Each pull-out battery tray, up to 184 kg, needs one part at its front that serves as handle, as end stop when the tray is pushed in, and as the means of locking it to the frame. The tray's front is 555 mm wide and lies in one plane with the front faces of two uprights, which begin 298.5 mm to each side of the middle. M6 screws enter the uprights 313 mm from the middle. A closed door leaves 26 mm in front of that plane, but only 7.5 mm where its stiffeners pass, from 180 mm outward; beside one tray a latch keeper begins 322 mm from the middle. Trays are moved by hand on ball slides, indoors. Five go into a cabinet, 5,000 a year.

Handle, stop and lock can be one strip, because the tray's front and the uprights lie in one plane. The strip is 3 mm galvanised sheet, 40 mm high, laser cut, bent and spot welded to the tray.

**Ends.** It is 642 mm long, so each end laps 22.5 mm onto an upright and stops the tray there, still 1 mm from the keeper. The ends stand out over 40 mm beyond the tray without support, which is why the sheet is 3 mm thick: 100 N at a screw bends an end with 100 x 36 / 60 mm³ = 60 MPa.

**Handle.** The middle bows forward, with an opening 130 mm wide and 21 mm deep for a hand. Its front is 24 mm out, 2 mm from the closed door. The bow ends well before the door's stiffeners, where the flat strip takes only 3 mm of the 7.5 mm.

**Holes.** They are 8 mm for the M6 screws, so that the tray need not line up exactly. The end corners are rounded to 5 mm.

CAD program (FreeCAD, mm):

```python
"""Retainer. Lies along the tray's front, and bows out as its handle. Its ends stop on the uprights, and are screwed to them."""

import FreeCAD as App
import Part
from FreeCAD import Vector

Y = Vector(0, 1, 0)
Z = Vector(0, 0, 1)
BOTH = (-1, 1)
PANEL_HOLE = 8  # for M6, with play for the frame's tolerance
RETAINER_L = 642
RETAINER_H = 40
RETAINER_T = 3
RETAINER_SCREW_X = 313
GRIP_W, GRIP_D = 130, 24


def holes(part, mouths, way, d, depth):
    """The part with holes cut from the mouths along way."""
    return part.cut([Part.makeCylinder(d / 2, depth, mouth, way) for mouth in mouths])


def folded(points, t, h, r=None):
    """A sheet bent square, inside radius r or else t, and h high about z = 0: one face runs through the points, and the metal lies to its left."""
    r = r or t
    near = [Vector(x, y, 0) for x, y in points]
    left = [Z.cross(b - a).normalize() * t for a, b in zip(near, near[1:])]
    far = [point + a + b for point, a, b in zip(near, [Vector()] + left, left + [Vector()])]
    section = Part.Face(Part.makePolygon(near + far[::-1] + near[:1]))
    sheet = section.translated(Z * (-h / 2)).extrude(Z * h)

    inner, outer = [], []
    for p, q, a, b in zip(near[1:], far[1:], left, left[1:]):
        if a.cross(b).z < 0:
            p, q = q, p
        outer.append(p)
        inner.append(q)
    for corners, radius in ((inner, r), (outer, r + t)):
        bends = [e for e in sheet.Edges
                 if any(e.CenterOfMass.distanceToPoint(corner) < 0.01 for corner in corners)]
        sheet = sheet.makeFillet(radius, bends)
    return sheet


retainer = folded([(-RETAINER_L / 2, 0), (-GRIP_W / 2, 0), (-GRIP_W / 2, GRIP_D - RETAINER_T),
                   (GRIP_W / 2, GRIP_D - RETAINER_T), (GRIP_W / 2, 0), (RETAINER_L / 2, 0)],
                  RETAINER_T, RETAINER_H)
ends = [e for e in retainer.Edges
        if abs(abs(e.CenterOfMass.x) - RETAINER_L / 2) < 0.01
        and abs(abs(e.CenterOfMass.z) - RETAINER_H / 2) < 0.01]
retainer = retainer.makeFillet(5, ends)
retainer = holes(retainer, [Vector(s * RETAINER_SCREW_X, 0, 0) for s in BOTH], Y, PANEL_HOLE, RETAINER_T)

result = retainer
Part.show(result)
```
